This plate closes the top of a quadcopter's frame and carries a 2 kg battery, which presses with 117 N at full throttle. From its centre, x to the side and y to the tail, it lies on four 26 mm square arms held by M5 bolts at (±54.7, ±92.9) and (±89.5, ±119.0), each arm lifting 60 N at 201 mm beyond its outer bolt, and on posts with M3 threads at (±14, -141) and (±12, 167). Two 22 mm battery straps cross at y = ±45.5, two 6.2 mm leads with plugs up to 12.6 mm across come up at (±9.5, 114), and a 16 mm camera lens at y = -138 rises 2 mm above the plate's underside; live boards lie below, cost matters more than the last of the stiffness, and we need 500 a year.

Each arm brings 60 × 0.201 = 12 N m to its pair of bolts, so the plate reaches out along every arm in a lobe, 9 mm past the outer bolt. Phenolic laminate, 3 mm thick, is cheap and insulates above the boards. I estimate that it bears 48 N on one arm for long; the 60 N bursts need a test.

It is routed from sheet in one outline, with slot ends of 1.75 mm radius or more so that a small cutter passes. Four slots, 27 × 4 mm, take the straps. A triangular window lets the leads up and is wide enough for a plug, so the plate lifts off without soldering. The nose is notched 20 mm wide between the post holes, which clears the lens. Two middle windows and two tail slots complete the cut-outs.

CAD program (build123d, mm):

```python
"""Top plate."""

import math
from build123d import *

MOTOR_X, MOTOR_Y = 250, 240
ARM_ANGLE = 37
CORNERS = {"front left": (1, -1), "front right": (-1, -1), "rear right": (-1, 1), "rear left": (1, 1)}
PLATE = 3
TUBE = 26
M3_HOLE = 3.2
M5_HOLE = 5.3
ROOT_BOLTS = (-244.5, -201)
WAIST = 45
LOBE_SHOULDER, LOBE_END, LOBE_TIP = -207, -192, 6
LOBE_WEB = -226
NOSE, NOSE_NOTCH, NOSE_BACK = 21, 14, -104
TAIL, TAIL_START, TAIL_END = 19, 135, 174
NOSE_POST, TAIL_POST = (14, -141), (12, 167)
STRAP_Y, STRAP_SLOT_X, STRAP_SLOT = 45.5, 29, (4, 27)
WINDOW, WINDOW_Y = (12, 37), 48.5
LEAD_WINDOW = ((-17.5, 109.5, 4), (17.5, 109.5, 4), (0, 141, 4))
TAIL_SLOT, TAIL_SLOT_AT = (3.5, 20), (10.5, 151)
POSTS = [(side * x, y) for x, y in (NOSE_POST, TAIL_POST) for side in (1, -1)]


def polar(radius, angle):
    return radius * math.cos(math.radians(angle)), radius * math.sin(math.radians(angle))


def on_arm(along, across, sy=1, sx=1):
    """The plan place of a point of an arm; across is positive toward the aircraft's centre line."""
    c, s = polar(1, ARM_ANGLE)
    return sx * (MOTOR_X + along * c - across * s), sy * (MOTOR_Y + along * s + across * c)


def arm_meets(x, across, sy=1):
    """Where a line along an arm reaches that x."""
    c, s = polar(1, ARM_ANGLE)
    return on_arm((x - MOTOR_X + across * s) / c, across, sy)


ROOT_HOLES = [on_arm(s, 0, sy, sx) for sx, sy in CORNERS.values() for s in ROOT_BOLTS]


def both_sides(x, y):
    return [(x, y), (-x, y)]


def four_ways(x, y):
    return [(sx * x, sy * y) for sx, sy in CORNERS.values()]


def mirrored(half):
    """The corners of a whole outline from those of its right half."""
    return [*half, *[(-x, y, r) for x, y, r in reversed(half) if x]]


def outline(corners):
    """A face through corners (x, y, radius), given anticlockwise."""
    with BuildSketch() as sketch:
        Polygon(*[(x, y) for x, y, _ in corners], align=None)
        for x, y, radius in corners:
            if radius:
                fillet(sketch.vertices().sort_by_distance((x, y, 0))[0], radius)
    return sketch.sketch


def tail_corners():
    return [(*arm_meets(46, TUBE / 2), 15), (TAIL, TAIL_START, 15), (TAIL, TAIL_END, 7)]


side = TUBE / 2
post_x, post_y = NOSE_POST
half = [(NOSE_NOTCH, NOSE_BACK, 5), (NOSE_NOTCH, post_y + 9, 3), (post_x - 4, post_y + 4, 3), (post_x - 4, post_y - 4, 3.5), (post_x + 3, post_y - 4, 3.5),
        (NOSE, post_y + 6, 5), (NOSE, NOSE_BACK - 3, 10), (*on_arm(LOBE_WEB, side, -1), 8),
        (*on_arm(LOBE_SHOULDER, side, -1), 3), (*on_arm(LOBE_END, LOBE_TIP, -1), 2), (*on_arm(LOBE_END, -LOBE_TIP, -1), 2), (*on_arm(LOBE_SHOULDER, -side, -1), 3),
        (*arm_meets(WAIST, -side, -1), 20), (*arm_meets(WAIST, -side), 20),
        (*on_arm(LOBE_SHOULDER, -side), 3), (*on_arm(LOBE_END, -LOBE_TIP), 2), (*on_arm(LOBE_END, LOBE_TIP), 2), (*on_arm(LOBE_SHOULDER, side), 3), *tail_corners()]
with BuildPart() as plate:
    with BuildSketch():
        add(outline(mirrored(half)))
        add(outline(LEAD_WINDOW), mode=Mode.SUBTRACT)
        with Locations((0, WINDOW_Y), (0, -WINDOW_Y)):
            RectangleRounded(*WINDOW, 2, mode=Mode.SUBTRACT)
        with Locations(*four_ways(STRAP_SLOT_X, STRAP_Y)):
            SlotOverall(STRAP_SLOT[1], STRAP_SLOT[0], rotation=90, mode=Mode.SUBTRACT)
        with Locations(*both_sides(*TAIL_SLOT_AT)):
            SlotOverall(TAIL_SLOT[1], TAIL_SLOT[0], rotation=90, mode=Mode.SUBTRACT)
    extrude(amount=PLATE)
    with Locations(*ROOT_HOLES):
        Hole(M5_HOLE / 2)
    with Locations(*POSTS):
        Hole(M3_HOLE / 2)

result = plate.part
```
